Bed of a rebar threading machine, on a 1050 x 670 mm tube frame. Points are x, y in mm from the middle of its vise end.
- Vise: M12 at x 45/215, y -40/140; 8 mm dowels at x 45/215, y 50; it reacts 750 N m about x.
- Guide-rod supports, feet 42 x 102: M10 at x 361/1029, y -111/-29/129/211.
- Vise and supports stand on 3 mm pads, welded to the bed and milled level once the frame is welded; those of the supports are 40 x 106.
- Feed bracket, 70 wide, hangs through at y 50 and sweeps x 558..721; its 10 mm buffers stop against the bed.
- Clamp drive stands through: box x 46..190, y -232..-123; pinion, 40 across, x 130, to y -95.
- Chip tray below: x 236..500, y -46..146.
- M6: console x 592/852, y -278/-223; splash wall x 291/322, y -116/216; drive cover (130,-261), (215,-227), (215,-135).
- Grommets of 40: (897,-214), (510,268). Cable bar: M8, x 266, y -270/-200.
- Wet scale, coolant; 400 a year.

One S235 plate, 12 mm thick, laser-cut and welded to the frame, carries vise and guides, so the spindle's torque closes through it. The thickness gives the vise's M12 screws one diameter of thread. The 750 N m pulls on one pair of them with 4.2 kN (750 N m / 0.18 m), or 2.1 kN each.

The openings follow what passes through:
- **Chips:** 180 mm wide ahead of the rod supports, then 120. The supports' pads end 67 mm from the centreline, so the narrow part clears them by 7.
- **Feed slot:** 183 x 80 mm. That is the bracket's sweep of 163 plus a 10 mm buffer at each end, so the slot's ends are the stops. Each side has 5 mm of play.
- **Clamp drive:** 150 mm wide, 3 mm clear of the box on either side, with a 48 mm neck for the 40 mm pinion.

Inside corners are rounded by 4 to 8 mm. The dowel holes are reamed 0.02 mm under size to hold their pins.

The part in FreeCAD (millimetres):

```python
"""Deck. The bed of the machine: origin on its top, in the middle of the vise end."""

import FreeCAD as App
import Part
from FreeCAD import Vector

LENGTH, WIDTH = 1050, 670
SIDE = WIDTH / 2
DECK_T = 12
TUBE_R = 3
CONSOLE_X = 562
CONSOLE_Y = -308
CONSOLE_SCREWS = [(x, y) for x in (30, 290) for y in (30, 85)]
CONSOLE_HOLE = (335, 94)
GROMMET_HOLE = 40
AXIS_Y = 50
ROD_SPAN = 240
ROD_X = 340
ROD_YS = (AXIS_Y - ROD_SPAN / 2, AXIS_Y + ROD_SPAN / 2)
SUPPORT_T = 42
SUPPORT_SCREWS = 82
SUPPORT_XS = (ROD_X, LENGTH - SUPPORT_T)
FEED_IN = 98
FEED_HOME = 36
OVERRUN = 2
FEED_ENDS = (-FEED_IN - OVERRUN, FEED_HOME + OVERRUN)
NUT_BRACKET_T = 25
BUFFER = 10
FEED_SLOT_W = 80
REDUCER_X = 714
HOUSING_T = 31
DOWEL_D = 8
VISE_X = 130
VISE_L = 256
VISE_BOLTS = (170, 180)
END_PLATE_T = 16
VISE_DOWELS = [(s * VISE_BOLTS[0] / 2, 0) for s in (-1, 1)]
CLAMP_MODULE = 2.5
CLAMP_TEETH = (14, 45)
CLAMP_GEAR_W = 26
CLAMP_GAP = 1.5
WORM_XS = (-84, 60)
CLAMP_GEAR_Y = AXIS_Y - VISE_L / 2 - END_PLATE_T - CLAMP_GAP
COVER_X = 14
COVER_Y = -239
COVER_W = 180
COVER_SCREWS = [(116, -22), (COVER_W + 21, 12), (COVER_W + 21, 104)]
STRAP_BOLTS = [(266, -270), (266, -200)]
WALL_X = 229
WALL_HALF = 180
CHIP_HALVES = (90, 60)
WALL_SCREWS = [(x, y) for x in (62, 93) for y in (-WALL_HALF + 14, WALL_HALF - 14)]
TRAY_X = 236
TRAY_L = 264
HOSE_HOLE = (510, 268)
CLEAR = {4: 4.5, 5: 5.5, 6: 6.6, 8: 9, 10: 11, 12: 13.5}
DOWEL_PRESS = -0.02


def corners(w, h):
    return [(x, y) for x in (-w / 2, w / 2) for y in (-h / 2, h / 2)]


def block(xs, ys, r):
    """A box between limits, as thick as the deck; r rounds its upright edges."""
    return prism([(xs[0], ys[0]), (xs[1], ys[0]), (xs[1], ys[1]), (xs[0], ys[1])], r)


def bore(d, spots):
    return [Part.makeCylinder(d / 2, DECK_T, Vector(x, y, -DECK_T)) for x, y in spots]


def prism(points, r):
    """A prism through (x, y) points, as thick as the deck; r rounds its upright edges."""
    wire = Part.makePolygon([Vector(x, y, -DECK_T) for x, y in points + points[:1]])
    solid = Part.Face(wire).extrude(Vector(0, 0, DECK_T))
    return solid.makeFillet(r, [e for e in solid.Edges if e.BoundBox.ZLength > DECK_T / 2])


NUT_X = REDUCER_X - HOUSING_T - NUT_BRACKET_T
FEED_SLOT = (NUT_X - BUFFER + FEED_ENDS[0], NUT_X + NUT_BRACKET_T + BUFFER + FEED_ENDS[1])
DECK_DOWELS = [(VISE_X + x, AXIS_Y + y) for x, y in VISE_DOWELS]
DECK_THREADS = {12: [(VISE_X + x, AXIS_Y + y) for x, y in corners(*VISE_BOLTS)],
                10: [(x + SUPPORT_T / 2, y + s * SUPPORT_SCREWS / 2) for x in SUPPORT_XS for y in ROD_YS for s in (-1, 1)],
                6: [(u + x, v + y) for u, v, spots in ((CONSOLE_X, CONSOLE_Y, CONSOLE_SCREWS), (COVER_X, COVER_Y, COVER_SCREWS), (WALL_X, AXIS_Y, WALL_SCREWS)) for x, y in spots]}

deck = block((0, LENGTH), (-SIDE, SIDE), TUBE_R)

# chip opening, slot of the feed nut, and room for the clamp drive
wide, narrow = CHIP_HALVES
half = [(TRAY_X + 4, wide), (ROD_X - 6, wide), (ROD_X - 6, narrow), (TRAY_X + TRAY_L - 4, narrow)]
cuts = [prism([(x, AXIS_Y - y) for x, y in half] + [(x, AXIS_Y + y) for x, y in half[::-1]], 8)]
cuts.append(block(FEED_SLOT, (AXIS_Y - FEED_SLOT_W / 2, AXIS_Y + FEED_SLOT_W / 2), 6))
left, right, near, far = WORM_XS[0] - 3, WORM_XS[1] + 3, COVER_Y + 2, CLAMP_GEAR_Y - CLAMP_GEAR_W + 1
tip, end = CLAMP_MODULE * (CLAMP_TEETH[0] / 2 + 1) + 4, CLAMP_GEAR_Y + 3
room = [(left, near), (right, near), (right, far), (tip, far), (tip, end), (-tip, end), (-tip, far), (left, far)]
cuts.append(prism([(VISE_X + x, y) for x, y in room], 4))

cuts += bore(GROMMET_HOLE, [HOSE_HOLE, (CONSOLE_X + CONSOLE_HOLE[0], CONSOLE_Y + CONSOLE_HOLE[1])])
for d, spots in DECK_THREADS.items():
    cuts += bore(d, spots)
cuts += bore(CLEAR[8], STRAP_BOLTS)
cuts += bore(DOWEL_D + DOWEL_PRESS, DECK_DOWELS)

result = deck.cut(cuts)
Part.show(result)
```
